Roller cages in a linear guide creep with time. This part closes the end of a rail so that the plastic cage cannot leave its vee groove; it sees only a light push from the cage.

Datum: the centre of an M4 hole in the rail's end face. The thread is 7.4 mm deep, with a 45° mouth of 4.6 mm. The rail's grooved side is 7 mm from this centre. The vee is level with the hole, 3.5 mm deep and 7 mm wide at its mouth. The opposite rail slides past 1.5 mm beyond the grooved side. Around the hole there is a round pocket of 8 mm radius, and in a hard stop a plate comes within 3 mm of the rail's end.

It is fitted by hand with a hex key and must not work loose. Four go into each slide, 4,800 a year.

A standard M4 cap screw has a 7 mm head, which barely reaches the bottom of the vee. So head and stop become one turned piece in stainless 303, with a broached socket.

The head is 15 mm across. It reaches 0.5 mm past the grooved side, so it stands in the cage's way, and leaves 1.0 mm to the passing rail and 0.5 mm to the pocket. It is 2 mm thick, which leaves 1 mm to the plate.

A 2.5 mm hex socket, 1.5 mm deep, leaves little floor in so thin a head. A 45° cone of 4.4 mm under the head puts metal back there, and it lies free in the hole's 4.6 mm mouth, so the head still seats flat. Below it come a 3.1 mm neck for the thread's run-out and M4 thread down to 6 mm. Threadlocker keeps the screw in place, since it can only be tightened lightly.

The model, in FreeCAD:

```python
"""End screw. A cage stop in one piece. Origin: under the head."""

import math

import FreeCAD as App
import Part
from FreeCAD import Vector

BREAK = 0.3  # chamfer on the head's outer edge
END_THREAD = 4
END_SCREW_L = 6
END_HEAD_D = 15
END_HEAD_H = 2
END_KEY, END_SOCKET, END_PILOT, END_NECK_D, END_NECK_L, END_TIP = 2.5, 1.5, 1.6, 3.1, 1.1, 0.5  # hex socket and thread run-out
END_CONE_D = 4.4  # a 45 degree cone under the head backs the socket, and lies free in the rail's countersink
END_CONE_L = (END_CONE_D - END_NECK_D) / 2
END_PLAIN_L = END_CONE_L + END_NECK_L  # from the head to the thread


def half_section(points):
    """A turned piece's section from (radius, z) corners."""
    corners = [Vector(x, 0, z) for x, z in points]
    return Part.Face(Part.makePolygon(corners + corners[:1]))


def hex_socket(top, key, depth):
    radius = key / 2 / math.cos(math.radians(30))
    corners = [Vector(radius * math.cos(math.radians(60 * i)), radius * math.sin(math.radians(60 * i)), top - depth)
               for i in range(6)]
    return Part.Face(Part.makePolygon(corners + corners[:1]))


r, shank, neck, cone = END_HEAD_D / 2, END_THREAD / 2, END_NECK_D / 2, END_CONE_D / 2
section = half_section([(0, -END_SCREW_L), (shank - END_TIP, -END_SCREW_L), (shank, END_TIP - END_SCREW_L), (shank, -END_PLAIN_L), (neck, -END_PLAIN_L),
                        (neck, -END_CONE_L), (cone, 0), (r, 0), (r, END_HEAD_H - BREAK), (r - BREAK, END_HEAD_H), (0, END_HEAD_H)])
screw = section.revolve(Vector(0, 0, 0), Vector(0, 0, 1), 360)
screw = screw.cut(Part.makeCylinder(END_KEY / 2, END_PILOT, Vector(0, 0, END_HEAD_H - END_PILOT)))
screw = screw.cut(hex_socket(END_HEAD_H, END_KEY, END_SOCKET).extrude(Vector(0, 0, END_SOCKET)))

result = screw
Part.show(result)
```
